Between a ticket printer and the slot in a kiosk's front wall, cut tickets 58 mm wide must slide out by their own weight, about 200 kiosks a year. Taking the wall's inner face and the slot's centre as datum, the slot is 62 mm wide and 10 high, the paper falls toward it at 60 degrees and crosses the face 0.6 mm above centre, and it leaves the printer 17.5 mm behind the face and 30.9 above, through a gap 3 mm high in a front that stands square to the paper. Two 2.9 mm screws, which also hold a pocket outside, come through the wall from inside, 27 mm below centre and 36 to each side; damp air enters by the slot.

A ticket must never meet an edge that faces it. So the chute is flatter than the paper, 55 against 60 degrees. At the wall it lies 1 mm under the paper; at the printer it lies 2.6 mm under the exit's lower lip. Its 36 mm slope ends 0.9 mm short of the printer's front.

The fold's rounded outside meets the wall 3 mm above the slot's lower edge, so a ticket passes over that edge.

One fold in 1 mm stainless 304 makes slope and fixing flange. It needs no coat that paper could wear through, and it is tumbled so that no burr catches a ticket. The flange hangs 32 mm down and uses the pocket's two screws, through 3.4 mm holes. A width of 84 mm leaves 6 mm beyond each hole's centre.

The part in FreeCAD (millimetres):

```python
"""Paper chute, drawn from the sharp corner of its fold: on the wall's inner face, in the slot's middle and 1.4 mm below its centre.
y runs into the kiosk and z up. TICKET_Z is the height of the slot's centre; it, PATH_Z, POCKET_LOW, CHUTE_SCREW_Z and CHUTE_Z count from the ground."""

import math
import FreeCAD as App
import Part
from FreeCAD import Vector

SKIN = 1.5
CLEAR = {3: 3.4, 4: 4.5, 5: 5.5, 6: 6.6, 8: 9}  # ISO 273 clearance holes
TICKET_Z = 825
POCKET_W = 80
POCKET_LOW = 734
POCKET_CHEEK = 8
POCKET_SCREW_Z = (10, 64)  # from its bottom
SLOPE = 60
PATH_Z = TICKET_Z - 2
CHUTE_T, CHUTE_W, CHUTE_L, CHUTE_DROP, CHUTE_SLOPE = 1, 84, 36, 32, 55  # flatter than the paper, so that it starts well under the printer's exit
BACK = Vector(0, 1, 0)


def both(half, middle=0):
    return middle - half, middle + half


def grid(us, vs):
    return [(u, v) for u in us for v in vs]


def strip(slope, length, drop, t):
    """Section of a bent strip, in the YZ plane: its outer faces meet at the origin; the bend's inside radius is t."""
    a = math.radians(slope)
    turn = math.pi / 2 - a
    end = Vector(0, length * math.cos(a), length * math.sin(a))
    far_end = end + Vector(0, math.sin(a), -math.cos(a)) * t
    centre = Vector(0, 2 * t, -2 * t * math.tan(turn / 2))

    def on_bend(r, angle):
        return centre + Vector(0, -math.cos(angle), math.sin(angle)) * r

    outer = [on_bend(2 * t, angle) for angle in (turn, turn / 2, 0)]
    inner = [on_bend(t, angle) for angle in (0, turn / 2, turn)]
    low, far_low = Vector(0, 0, -drop), Vector(0, t, -drop)
    edges = [
        Part.LineSegment(end, outer[0]).toShape(),
        Part.Arc(*outer).toShape(),
        Part.LineSegment(outer[2], low).toShape(),
        Part.LineSegment(low, far_low).toShape(),
        Part.LineSegment(far_low, inner[0]).toShape(),
        Part.Arc(*inner).toShape(),
        Part.LineSegment(inner[2], far_end).toShape(),
        Part.LineSegment(far_end, end).toShape(),
    ]
    return Part.Face(Part.Wire(edges))


POCKET_SCREWS = grid(both((POCKET_W - POCKET_CHEEK) / 2), POCKET_SCREW_Z)
CHUTE_SCREW_Z = POCKET_LOW + POCKET_SCREW_Z[1]
CHUTE_Z = PATH_Z + SKIN * math.tan(math.radians(SLOPE)) - 2  # where the chute leaves the wall, just under the paper

section = strip(CHUTE_SLOPE, CHUTE_L, CHUTE_DROP, CHUTE_T)
part = section.translated(Vector(-CHUTE_W / 2, 0, 0)).extrude(Vector(CHUTE_W, 0, 0))
for x, _ in POCKET_SCREWS[::2]:
    part = part.cut(Part.makeCylinder(CLEAR[3] / 2, CHUTE_T, Vector(x, 0, CHUTE_SCREW_Z - CHUTE_Z), BACK))

result = part
Part.show(result)
```
